Under the deck of a motion platform, this arm runs from the centre to a corner that no drive supports. A 6 kg guide carriage hangs on that corner, 595 mm out, and stops at about 23 m/s². At the centre the arm is joined to two aluminium bars, 20 mm wide, which leave at 60 degrees to either side of it. The deck rests on its top face. From 435 mm outward a 4 mm steel plate comes between, level with the deck's underside, with screws at 458 mm (M8) and 552 mm (M6). A joint flange under the plate begins at 563 mm. Two are needed a year.

The hanging carriage is this arm's main load, and a flat 30 × 20 mm bar of 6061 is enough for it. In a stop the carriage pulls with 6 × (9.8 + 23) = 197 N. Over 575 mm that is 113 N m at the root, and with a modulus of 2,000 mm³ it gives 57 MPa if the platform's rim took no share. Welded 6061 keeps roughly 100.

The inner end is cut to a 120 degree point that fits between the two bars. It is bevelled 6 mm above and below, so the weld goes deep and can be dressed flush under the deck.

The outer end is stepped down by 4 mm from 433 mm onward, which lets the steel plate lie level with the top. The bar stops at 561 mm, 2 mm short of the flange. The M8 and M6 holes are tapped after welding, when the arm can no longer move.

The part in CadQuery (millimetres):

```python
"""Side rib. Its point lies between the beam and a deck rib; it carries a side corner and its carriage."""

import math
import cadquery as cq

LEG_R = 595
COS30, TAN30 = math.cos(math.radians(30)), math.tan(math.radians(30))

HEAD_FLANGE_FLAT = 32  # makes room for the end of a rib
CORNER_T = 4
DECK_BOLT_R = 458
RIB_T, RIB_W, RIB_STEP, RIB_TO, WELD_BEVEL = 20, 30, 433, LEG_R - HEAD_FLANGE_FLAT - 2, 6
RIB_SCREW_R = 552

RIB_FROM, RIB_TAPPED = RIB_T / 2 / COS30, [(8, DECK_BOLT_R), (6, RIB_SCREW_R)]
SIDE_RIB_OUTLINE = [
    (RIB_FROM + RIB_W / 2 * TAN30, -RIB_W / 2),
    (RIB_TO, -RIB_W / 2),
    (RIB_TO, RIB_W / 2),
    (RIB_FROM + RIB_W / 2 * TAN30, RIB_W / 2),
    (RIB_FROM, 0),
]

step = (
    cq.Workplane("XY")
    .box(LEG_R - RIB_STEP, 2 * RIB_W, CORNER_T, centered=(False, True, False))
    .translate((RIB_STEP, 0, -CORNER_T))
)

p = (
    cq.Workplane("XY")
    .polyline(SIDE_RIB_OUTLINE)
    .close()
    .extrude(-RIB_T)
    .edges("#Z")
    .filter(lambda e: e.Center().x < RIB_W)
    .chamfer(WELD_BEVEL)
    .cut(step)
)
for size, r in RIB_TAPPED:
    p = p.copyWorkplane(cq.Workplane("XY")).pushPoints([(r, 0)]).hole(size)

result = p
```
